This disposable cover keeps a bead processor's 96 magnet rods dry while it dips into a deep-well plate, stirs, and collects beads on its outside. Measure from the holder's flat face, z = 0 at its centre, down positive.

- Rods: 4 mm, flat-ended, 8 by 12 at 9 mm pitch, reaching z = 42.5.
- Wells: same grid, 8.2 mm square, with shallow V floors 42 mm below the plate's top. The tips must reach them.
- Four hook lips, 2.5 wide and 1.5 thick, enter level from the long sides. Their ends stop at x ±55.17, y ±41.25, with lifting faces at z = -2. The holder is relieved 4 mm deep there.

The hooks lift with 5 N in all, and a tip may be knocked sideways with 5 N. Limits are 128 by 86 mm in plan and 60 g. Expect buffers, alcohols, gamma, -80 °C, and 121 °C unloaded. We need 300,000 a year from moulds without slides.

Ninety-six leak-free covers on one grid, with no slides, point to a single injection moulding. Medical polypropylene stands 121 °C unloaded and keeps the mass to 53 g.

Each bore narrows from a 6.3 mm funnel to 4.4 mm, leaving the rod 0.2 mm a side at its end. The wall is 0.6 mm, drafted 0.6° inside and out. A blunt 32° cone drains to its point yet stops a centred rod only at z = 43.1. Tips at z = 44.86 stand 42.86 mm below the 2 mm flange, enough for the wells. A flare to 7.4 mm at each root cuts the stress at the flange under a knock to about 9 MPa. The highest stress then lies just below the flare, near z = 5, where the 0.6 mm wall sees about 14 MPa, roughly half the resin's yield.

The hooks lift above the flange, so four hoods rise 3 mm from it, open to the long edges. Notches through the flange let straight-pull steel form the roofs' undersides. Each pocket is 2.86 mm wide there, and its 0.8 mm roof sees about 7 MPa at 1.25 N.

CAD program (CadQuery, mm):

```python
"""Tip comb, drawn tips up: z = 0 is the mouth face, and +z, the brief's down, runs toward the tips."""

from math import cos, radians, sin, tan
import cadquery as cq

LENGTH, WIDTH, FLANGE = 127.5, 85.4, 2.0
CORNER_R, EDGE_R, EDGE_DRAFT = 1.2, 0.5, 2
COLUMNS, ROWS, PITCH = 12, 8, 9.0
DEPTH = 44.86  # mouth face to tip, to suit deep-well plates 44 high
TIP_D, SLEEVE_DRAFT = 5.6, 0.6
CONE_ANGLE, POINT_R, SHOULDER_R = 32, 1.0, 0.8
ROOT_D, ROOT_R, FLARE_H, FLARE_R = 7.4, 0.3, 2.5, 5.0
WALL, FLOOR_R = 0.6, 0.5  # the bore is 4.4 at its floor, for magnet rods of 4
MOUTH_D = 6.3  # funnel that leads the magnet rod in
LUG_X, LUG_Y = 110.34, 82.5
NOTCH_W, LUG_DRAFT = 3.3, 5
LUG_W, LUG_H, LUG_R, ROOF = 4.5, 3.0, 0.4, 0.8
POCKET_DRAFT = 3  # leaves 2.86 under the roof for hooks up to 2.5 wide
BLEND_R = 0.2  # at the lug's root and round its roof's underside
RIB_W, RIB_H, RIB_DRAFT, RIB_R = 0.7, 0.4, 15, 0.15
LUG_PLACES = [
    cq.Location((x * LUG_X / 2, y * LUG_Y / 2, 0), (0, 0, 1), 90 - 90 * y) for x in (-1, 1) for y in (-1, 1)
]


def sleeve_corners(inset):
    """Tip, middle of its arc, start of the cone, shoulder and top of the flare, as (r, z) that far inside the sleeve's outside."""
    cone, radius, flare_z = radians(CONE_ANGLE), TIP_D / 2 - inset, FLANGE + FLARE_H
    middle, point = (
        ((POINT_R - inset) * sin(a), DEPTH - POINT_R + (POINT_R - inset) * cos(a)) for a in (cone / 2, cone)
    )
    shoulder_z = point[1] - (radius - point[0]) * tan(cone)
    flare = (radius + (shoulder_z - flare_z) * tan(radians(SLEEVE_DRAFT)), flare_z)
    return (0, DEPTH - inset), middle, point, (radius, shoulder_z), flare


def rounding(before, corner, after, radius):
    """Start, middle and end of the arc that rounds an outline's corner."""
    corner = cq.Vector(*corner)
    back = (cq.Vector(*before) - corner).normalized()
    ahead = (cq.Vector(*after) - corner).normalized()
    half = back.getAngle(ahead) / 2
    start = corner + back * (radius / tan(half))
    middle = corner + (back + ahead).normalized() * (radius / sin(half) - radius)
    end = corner + ahead * (radius / tan(half))
    return [(p.x, p.y) for p in (start, middle, end)]


def turned(outline):
    """An (r, z) outline revolved about z; above the root its edges are splines, which keeps 96 copies light."""
    edges = [
        e.toSplines() if e.Center().x > 1e-6 and e.BoundingBox().zmax > FLANGE + ROOT_R else e
        for e in outline.val().Edges()
    ]
    return (
        cq.Workplane("XZ")
        .add(cq.Wire.combine(edges, 1e-6))
        .toPending()
        .revolve(360, (0, 0, 0), (0, 1, 0))
    )


def sleeve_form():
    """A sleeve's outside: rounded root, flare, drafted shank, round shoulder and blunt cone."""
    tip, middle, point, shoulder, flare = sleeve_corners(0)
    root, toe = (ROOT_D / 2, FLANGE), (ROOT_D / 2 + ROOT_R, FLANGE)
    shoulder_arc = rounding(point, shoulder, flare, SHOULDER_R)
    flare_arc = rounding(shoulder, flare, root, FLARE_R)
    root_arc = rounding(flare, root, toe, ROOT_R)
    outline = (
        cq.Workplane("XZ")
        .moveTo(*tip)
        .threePointArc(middle, point)
        .lineTo(*shoulder_arc[0])
        .threePointArc(*shoulder_arc[1:])
        .lineTo(*flare_arc[0])
        .threePointArc(*flare_arc[1:])
        .lineTo(*root_arc[0])
        .threePointArc(*root_arc[1:])
        .lineTo(*toe)
        .lineTo(toe[0], 0)
        .lineTo(0, 0)
        .close()
    )
    return turned(outline)


def bore_form():
    """The room for a magnet rod: funnel mouth, drafted bore and a floor that follows the tip at an even wall."""
    floor, middle, point, shoulder, flare = sleeve_corners(WALL)
    shoulder_arc = rounding(point, shoulder, flare, FLOOR_R)
    outline = (
        cq.Workplane("XZ")
        .moveTo(*floor)
        .threePointArc(middle, point)
        .lineTo(*shoulder_arc[0])
        .threePointArc(*shoulder_arc[1:])
        .lineTo(*flare)
        .lineTo(MOUTH_D / 2, 0)
        .lineTo(0, 0)
        .close()
    )
    return turned(outline)


def u_form(width, reach, depth, draft, radius):
    """A drafted block that hangs from z = 0: round toward the sleeves, flat toward the flange's edge."""
    return (
        cq.Workplane("XY")
        .moveTo(-width / 2, 0)
        .threePointArc((0, -width / 2), (width / 2, 0))
        .lineTo(width / 2, reach)
        .lineTo(-width / 2, reach)
        .close()
        .extrude(depth, taper=draft)
        .faces(">Z")
        .edges()
        .fillet(radius)
        .rotate((0, 0, 0), (0, 1, 0), 180)
    )


def at_lugs(form):
    """Copies of a form at the four lugs."""
    return cq.Workplane("XY").newObject([form.val().moved(place) for place in LUG_PLACES])


def flange_form():
    """The flange with its lugs, before their pockets are cut."""
    lug = u_form(LUG_W, (WIDTH - LUG_Y) / 2, LUG_H, LUG_DRAFT, LUG_R)
    outline = cq.Sketch().rect(LENGTH, WIDTH).vertices().fillet(CORNER_R)
    # The lugs' roots are the only edges at z = 0 that lie inside the flange's outline
    x, y = LENGTH / 2 - 2, WIDTH / 2 - 0.2
    return (
        cq.Workplane("XY")
        .placeSketch(outline)
        .extrude(FLANGE, taper=EDGE_DRAFT)
        .union(at_lugs(lug))
        .edges(cq.selectors.BoxSelector((-x, -y, -0.01), (x, y, 0.01)))
        .fillet(BLEND_R)
    )


def pocket_form():
    """A notch through the flange and the pocket under the lug's roof."""
    return u_form(NOTCH_W, NOTCH_W, FLANGE + LUG_H - ROOF, POCKET_DRAFT, BLEND_R).translate((0, 0, FLANGE))


def rib_form(length):
    """A rib, rounded at crest and foot, on its strip of the flange."""
    x, y = length / 2, 0.75 * RIB_W
    return (
        cq.Workplane("XY")
        .rect(length + RIB_W, 2 * RIB_W)
        .extrude(FLANGE)
        .faces(">Z")
        .workplane()
        .slot2D(length, RIB_W)
        .extrude(RIB_H, taper=RIB_DRAFT)
        .edges(cq.selectors.BoxSelector((-x, -y, FLANGE - 0.01), (x, y, FLANGE + RIB_H + 0.01)))
        .filter(lambda e: abs(e.startPoint().z - e.endPoint().z) < 1e-4)
        .fillet(RIB_R)
    )


def at_wells(form):
    """Copies of a form on the grid of sleeves."""
    shape = form.val()
    return cq.Workplane("XY").rarray(PITCH, PITCH, COLUMNS, ROWS).eachpoint(lambda loc: shape.moved(loc))


flange, pocket = flange_form(), pocket_form()
long_rib, short_rib = rib_form(COLUMNS * PITCH), rib_form(ROWS * PITCH)
sleeve, bore = sleeve_form(), bore_form()

# Flange with its lugs and notches
comb = flange.cut(at_lugs(pocket)).faces(">Z").edges().fillet(EDGE_R)
# Ribs
comb = comb.union(long_rib).union(short_rib.rotate((0, 0, 0), (0, 0, 1), 90))
# Sleeves
comb = comb.union(at_wells(sleeve)).cut(at_wells(bore))

result = comb
```
